On each side of an air cylinder's piston sits a plug that enters a lip seal near the end of the stroke and traps the air. Please design that plug. Distances run from the piston's face.

It slides over a 10 mm steel sleeve and is kept by a steel step at 21 mm, whose flat starts at 10.8 mm diameter and reaches at least 11.9 mm. A 10 x 2 O-ring between plug and piston must stop air from passing underneath. The clamp that holds the piston must not load the plug.

At the end of the stroke the seal's lip is 2 mm from the piston's face; its free bore is 16.3 mm. The plug should close it for the last 17 mm and find it when slightly off centre. Beyond the lip is a pocket, 19 mm wide at 6 mm and 18.5 mm at 19 mm. Expect peaks near 35 bar, greased running and -20 to 80 °C. 100,000 a year.

It must be smooth, slippery and cheap, so I mould it in acetal.

The outside is 17.5 mm at the piston and drafts by 0.5° to 17.2 mm. It spreads the 16.3 mm lip everywhere and clears the pocket by about 0.7 mm. A 2 mm nose then tapers to 14.8 mm, so the plug finds the lip up to 0.75 mm off centre. The nose begins 19 mm from the piston, which gives the 17 mm cushion.

The plug is 20.8 mm long in a 21 mm space, so no clamp force reaches it. The O-ring sits in a recess 1.35 mm deep in the end. With the 0.2 mm gap it has 1.55 mm for its 2 mm cord, a 22% squeeze, which seals and keeps the tip on the step.

The bore is 10.2 mm at the tip and widens by 0.5°, parallel to the outside. Gate and parting line lie at the piston end, off the running face.

CAD program (build123d, mm):

```python
"""Cushion boss. z = 0 is its end at the piston, 0.2 mm from the piston's face. The O-ring in that end seals it to the piston and keeps its tip pressed on the steel step."""

from math import radians, tan
from build123d import *

MOULDED_PLAY = 0.2
PLUNGER_D, PLUNGER_BORE, PLUNGER_L, PLUNGER_TIP_D, PLUNGER_NOSE, PLUNGER_DRAFT = 17.5, 10.2, 21, 14.8, 2, 0.5  # cushion boss
FACE_GROOVE_D, FACE_GROOVE_L, FACE_GROOVE_R, PLUNGER_EDGE = 15.2, 1.35, 0.2, 0.3  # open to the bore: the steel sleeve backs the O-ring
PLUNGER_MOULDED_L = PLUNGER_L - MOULDED_PLAY


def slope(degrees):
    return tan(radians(degrees))


def cylinder(d, start, end, mode=Mode.ADD):
    """A round feature on the z axis of the part being built."""
    with Locations((0, 0, (start + end) / 2)):
        Cylinder(d / 2, abs(end - start), mode=mode)


def cone(d_low, d_high, low, high, mode=Mode.ADD):
    with Locations((0, 0, (low + high) / 2)):
        Cone(d_low / 2, d_high / 2, high - low, mode=mode)


def boss_core():
    """The boss's bore, and the O-ring groove in its end."""
    top = PLUNGER_MOULDED_L - PLUNGER_EDGE
    with BuildPart() as core:
        cylinder(FACE_GROOVE_D, 0, FACE_GROOVE_L)
        fillet(core.edges().group_by(Axis.Z)[-1], FACE_GROOVE_R)
        cone(PLUNGER_BORE + 2 * top * slope(PLUNGER_DRAFT), PLUNGER_BORE, 0, top)
    return core.part


straight = PLUNGER_MOULDED_L - PLUNGER_NOSE
neck = PLUNGER_D - 2 * straight * slope(PLUNGER_DRAFT)
with BuildPart() as boss:
    cone(PLUNGER_D, neck, 0, straight)
    cone(neck, PLUNGER_TIP_D, straight, PLUNGER_MOULDED_L)
    add(boss_core(), mode=Mode.SUBTRACT)
    cone(PLUNGER_BORE, PLUNGER_BORE + 2 * PLUNGER_EDGE, PLUNGER_MOULDED_L - PLUNGER_EDGE, PLUNGER_MOULDED_L, Mode.SUBTRACT)

result = boss.part
```
